The trunk of a 2.1 kg desk robot has one pair of plates at the hips and one at the chest. This upright joins them. Positions are (sideways, up) in mm from its centre line at the lowest dowel.

- Each pair of plates clasps it front and back, with 20 mm between their inner faces.
- 3 mm dowels stand at (6, 0), (−6, 8), (6, 82) and (−6, 96). They slide in the plates and must be tight in this part.
- M3 bolts pass at (−6, 0), (6, 8), (−6, 82) and (6, 96).
- Two waist covers slide over it and must not turn; their openings are 20.6 mm square.
- Four flat leads, 4.5 × 1.5 mm, run down through it, two side by side; two of them fork inside, at splices 4.8 mm across.
- Both hips at stall load it with 4.9 N·m, in bending or in the plane of the plates.
- Indoor use; 100 a year.

The plates and the square covers ask for a 20 mm square outside, and the leads ask for a hollow. Stock 20 × 20 × 2 mm tube in 6063-T6 gives both, and only needs sawing to 107 mm and drilling. That leaves 5 mm below the centres of the lowest holes and 6 mm above those of the highest.

Bolts could crush a thin tube. Here their 3.4 mm holes end 0.3 mm from the side walls, so those walls bear the clamping. It also leaves 9 mm between the shanks, just enough for two leads side by side.

The dowel holes are reamed to 2.98 mm for a tight fit. The hip dowels are 14.4 mm apart, so 4.9 N·m puts 340 N on each. Two walls share it: 170 / (3 × 2) = 28 MPa. Bending gives about 8 MPa through the holes. The wall is therefore ample, and the accuracy of the dowel holes matters more than strength.

CAD program (build123d, mm):

```python
"""Spine, drawn where it stands in the robot: z counts from the floor, and the lowest dowel lies at z = 249."""

from build123d import *

M3_CLEAR = 3.4
SPINE, SPINE_WALL, SPINE_R, SPINE_LOW, SPINE_HIGH = 20, 2, 0.5, 244, 351
PELVIS_BOLTS, CHEST_BOLTS = (249, 257), (331, 345)
SPINE_ROW = 6  # bolts and dowels stand close to the tube's side walls, which bear the clamping; the legs' leads pass between them
PIN_SEAT = 2.98
CUT = Mode.SUBTRACT


def spine_holes(heights, s):
    """The bolts (1) stand on one diagonal, the dowels (-1) on the other."""
    return [(-s * SPINE_ROW, heights[0]), (s * SPINE_ROW, heights[1])]


def rods(d, points, y0, y1):
    """Round bars along y, through points (x, z)."""
    return [Solid.make_cylinder(d / 2, abs(y1 - y0), Plane((x, min(y0, y1), z), z_dir=(0, 1, 0))) for x, z in points]


with BuildPart() as part:
    with BuildSketch(Plane.XY.offset(SPINE_LOW)):
        RectangleRounded(SPINE, SPINE, SPINE_R)
        Rectangle(SPINE - 2 * SPINE_WALL, SPINE - 2 * SPINE_WALL, mode=CUT)
    extrude(amount=SPINE_HIGH - SPINE_LOW)
    for heights in (PELVIS_BOLTS, CHEST_BOLTS):
        add(rods(M3_CLEAR, spine_holes(heights, 1), -SPINE, SPINE) + rods(PIN_SEAT, spine_holes(heights, -1), -SPINE, SPINE), mode=CUT)

result = part.part
```
